Two of these a crawler, 300 a year: the plate that closes the gear room on the hull's flank and carries the outer wheel bearings.

Datum: the middle axle, on the flank's face; x along the hull, z up, y outward. The hull's flank is 418 long, from z -27 to 40. Three bearings, 28 across and 8 wide, start at y 0, at x 0 and ±170. Outside each comes a seal holder with a 28 mm spigot, 2 long, and a 44 mm flange that seats at y 10, held by three M3 screws on a 38 mm circle, one of them straight above the axle. Six 8 mm gear pins stand 5 proud of the flank at x ±38.75, ±85 and ±131.25, z 7; each may lean sideways with 1,100 N. The gear room reaches 25.1 mm from each pin and 18.2 from each axle; an O-ring in the flank, 2 mm outside the room's edge, seals on the cover's flat inner face. At the front end a guard clamp sits on the cover, centred on x 203, z 15.5; its two M4 screws go through the cover into the hull at z 6 and 25. Left and right should share one part number. It works in gritty sewage at 1 bar.

A flat plate suits milling from 6061-T6, clear anodised. It is 426 x 62 and 10 thick, which is just the bearing's 8 plus the 2 mm spigot, so one straight 28 mm bore locates both.

The three bearings locate the cover. If six pins located it too, it would hardly go on, so their blind holes are 8.08 wide and a pin touches only when it leans. Then 1,100 N on about 8 x 4.5 mm gives 31 MPa.

Between the axles the outside is cut 4.4 lower, down to the screws' seats, with a boss left over each pin. Ring recesses inside take more weight off, down to 3 mm of wall.

Fifteen M4 screws follow the gear room's edge and both ends. The hole pattern is the same fore and aft, so one piece fits either side and the guard clamp always finds its holes. Each seal holder gets an O-ring groove and three M3 threads. The upper edge has a 6 mm chamfer.

The model, in build123d:

```python
"""Side cover. The bearings locate it; the idlers' pins have play in it, and lean on it only under load.
The origin is the brief's datum, but here y is up and z runs outward from the hull's flank."""

import math
from build123d import *

AXLE_PITCH = 170
AXLES = (-AXLE_PITCH, 0, AXLE_PITCH)
PITCH = {2: 0.4, 2.5: 0.45, 3: 0.5, 4: 0.7, 5: 0.8, 6: 1, 8: 1}  # M8 is the fine thread
CLEAR = {2: 2.4, 2.5: 2.9, 3: 3.4, 4: 4.5, 5: 5.5}
COUNTERBORE = {2.5: 5, 3: 6, 4: 7.5, 5: 9.5}
GROOVE = {1: (1.5, 0.75), 1.5: (2, 1.15), 2: (2.5, 1.55)}  # O-ring cord: width and depth of its groove
BEARING = {"6001": (12, 28, 8), "6901": (12, 24, 6), "6902": (15, 28, 7), "6701": (12, 18, 4), "6806": (30, 42, 7)}
LEAD_IN = 0.5
HULL_TOP = 40
COVER_X, COVER_BOTTOM, COVER_T, COVER_CHAMFER = 213, -22, 10, 6
MODULE = 1.25
AXLE_TEETH = 26
IDLER_TEETH = 37
IDLER_STEP = MODULE * IDLER_TEETH
IDLER_RISE = math.sqrt((MODULE * (AXLE_TEETH + IDLER_TEETH) / 2) ** 2 - (AXLE_PITCH / 2 - IDLER_STEP) ** 2)
IDLERS = [(way * AXLE_PITCH / 2 + k * IDLER_STEP, IDLER_RISE) for way in (-1, 1) for k in (-1, 0, 1)]
IDLER_PIN_D = 8
IDLER_BOSS_D = 18
RECESS_D = 43.5
RECESS_WALL = 3
COVER_SEAT, COVER_RELIEF = 4.4, 24  # between the axles the cover is relieved down to the seats of its screws
GEAR_ROOM = 0.7
WAIST_R = 6.5
WAIST_H = math.sqrt((IDLER_STEP / 2 + MODULE + GEAR_ROOM + WAIST_R) ** 2 - (IDLER_STEP / 2) ** 2)
GUARD_Z = 15.5
SADDLE_X = 203
SADDLE_SPAN = 19
SADDLE_SCREWS = [(SADDLE_X, GUARD_Z + way * SADDLE_SPAN / 2) for way in (-1, 1)]
COVER_SCREWS = [*[(way * AXLE_PITCH / 2 + k * IDLER_STEP / 2, IDLER_RISE + up * WAIST_H) for way in (-1, 1) for k in (-1, 1) for up in (-1, 1)],
                (0, 28), (-SADDLE_X, -15), (SADDLE_X, -15)]
END_SCREWS = [(way * x, z) for way in (-1, 1) for x, z in SADDLE_SCREWS]
CARRIER_PCD = 38
CARRIER_SEAM = 31.5
BELOW, ABOVE = (Align.CENTER, Align.CENTER, Align.MAX), (Align.CENTER, Align.CENTER, Align.MIN)


def level(z, way=1):
    """A face that looks up (or down); its points are x, y."""
    return lambda x=0, y=0: Location(Plane((x, y, z), (1, 0, 0), (0, 0, way)))


def on(face, points):
    return [face(*point) for point in points]


def polar(radius, angle):
    return radius * math.cos(math.radians(angle)), radius * math.sin(math.radians(angle))


def circle_of(pcd, angles, centre=(0, 0)):
    return [(centre[0] + x, centre[1] + y) for x, y in (polar(pcd / 2, angle) for angle in angles)]


def drill(places, d, depth):
    with Locations(*places):
        Cylinder(d / 2, depth, align=BELOW, mode=Mode.SUBTRACT)


def tap(places, m, depth):
    """A blind thread, with the core hole that runs on under it."""
    drill(places, m - PITCH[m], depth + 1.6 * PITCH[m])
    drill(places, m, depth)


def counterbore(places, m, seat, through):
    drill(places, COUNTERBORE[m], seat)
    drill(places, CLEAR[m], through)


def countersink(places, d, head, through):
    drill(places, d, through)
    with Locations(*places):
        Cone(d / 2, head / 2, (head - d) / 2, align=BELOW, mode=Mode.SUBTRACT)


def fit_bore(places, d, depth):
    """The bore for a bearing, bush, pin or spigot, with its lead-in."""
    countersink(places, d, d + 2 * LEAD_IN, depth)


def pocket(place, outline, depth):
    extrude(place * outline, depth, dir=-Plane(place).z_dir, mode=Mode.SUBTRACT)


def disc(d, grow=0):
    with BuildSketch() as outline:
        Circle(d / 2 + grow)
    return outline.sketch


def groove(place, outline, sizes, cord):
    """An O-ring groove along outline(*sizes)."""
    width, depth = GROOVE[cord]
    with BuildSketch() as band:
        add(outline(*sizes, grow=width / 2))
        add(outline(*sizes, grow=-width / 2), mode=Mode.SUBTRACT)
    pocket(place, band.sketch, depth)


def idler_recess():
    """Lightens the wall beside an idler, and leaves a boss for its pin."""
    with BuildSketch() as ring:
        Circle(RECESS_D / 2)
        Circle(IDLER_BOSS_D / 2, mode=Mode.SUBTRACT)
    return ring.sketch


CARRIER_ANGLES, COVER_PIN_D = (90, 210, 330), IDLER_PIN_D + 0.08

with BuildPart() as cover:
    with Locations((0, (HULL_TOP + COVER_BOTTOM) / 2)):
        Box(2 * COVER_X, HULL_TOP - COVER_BOTTOM, COVER_T, align=ABOVE)
    chamfer(cover.edges().filter_by(Axis.X).group_by(Axis.Z)[-1].sort_by(Axis.Y)[-1], COVER_CHAMFER)
    outside = level(COVER_T)
    for x in AXLES:
        fit_bore([level(0, -1)(x, 0)], BEARING["6001"][1], COVER_T)
        groove(outside(x, 0), disc, (CARRIER_SEAM,), 1.5)
        tap(on(outside, circle_of(CARRIER_PCD, CARRIER_ANGLES, (x, 0))), 3, 6)
    with BuildSketch(Plane.XY.offset(COVER_T)):
        with Locations((-AXLE_PITCH / 2, 0), (AXLE_PITCH / 2, 0)):
            Rectangle(AXLE_PITCH - 2 * COVER_RELIEF, 2 * HULL_TOP)
        with Locations(*IDLERS):
            Circle(IDLER_BOSS_D / 2 - 1, mode=Mode.SUBTRACT)
    extrude(amount=-COVER_SEAT, mode=Mode.SUBTRACT)
    counterbore(on(outside, COVER_SCREWS + END_SCREWS), 4, COVER_SEAT, COVER_T)
    for place in on(level(0, -1), IDLERS):
        pocket(place, idler_recess(), COVER_T - COVER_SEAT - RECESS_WALL)
    fit_bore(on(level(0, -1), IDLERS), COVER_PIN_D, 6.5)

result = cover.part
```
